A sheet-metal bracket, 3 mm thick, is clamped to slotted profile by two M5 screws 25 mm apart, and must not lean sideways while it is slid up and down. A small key at each screw has to guide it in the slot. Measured from the face where bracket and profile meet, the slot's mouth is 8.2 mm wide and 2.1 mm deep, with a steel nut behind it; the bracket has a 7 mm hole on the other side. The screw passes through the key and must still clamp the bracket. If friction is ignored, a key sees about 12 N sideways. Eight are needed a year, and they must not fall out when the bracket is taken off.

Both diameters must run true to each other, or the bracket leans, so I turn shank, shoulder and head in one chucking, from 303 stainless.

The head is 8 mm across, 0.2 mm less than the slot. Over the 25 mm between two keys that limits the lean to 0.2/25 = 8 mrad. A tighter head could jam, since extruded slots vary.

The lengths keep the bush out of the clamping. The head is 1.8 mm high, 0.3 mm short of the nut. The shank is 2.8 mm long in a 3 mm bracket, so the screw's washer lands on the bracket and not on the bush.

The shank is 7.03 mm in a 7 mm hole: a light press that keeps it in place when the bracket comes off. The 5.3 mm bore is a close fit for M5, and 0.3 mm chamfers at both ends help it into hole and slot.

The part in build123d (millimetres):

```python
"""Key bush. Its shoulder is z = 0: the shank is pressed into the bracket, and the head runs in the upright's slot."""

from build123d import *

CLOSE = {4: 4.3, 5: 5.3}  # ISO 273, fine
LEAD = 0.3  # lead-in of bores and shafts
KEY_D, KEY_H, KEY_SEAT, KEY_PRESS, KEY_SHANK_L = 8, 1.8, 7, 0.03, 2.8
STAND = (Align.CENTER, Align.CENTER, Align.MIN)
HANG = (Align.CENTER, Align.CENTER, Align.MAX)

with BuildPart() as bush:
    Cylinder(KEY_D / 2, KEY_H, align=HANG)
    Cylinder((KEY_SEAT + KEY_PRESS) / 2, KEY_SHANK_L, align=STAND)
    chamfer([bush.edges().filter_by(GeomType.CIRCLE).sort_by(Axis.Z)[k] for k in (0, -1)], LEAD)
    Hole(CLOSE[5] / 2)

result = bush.part
```
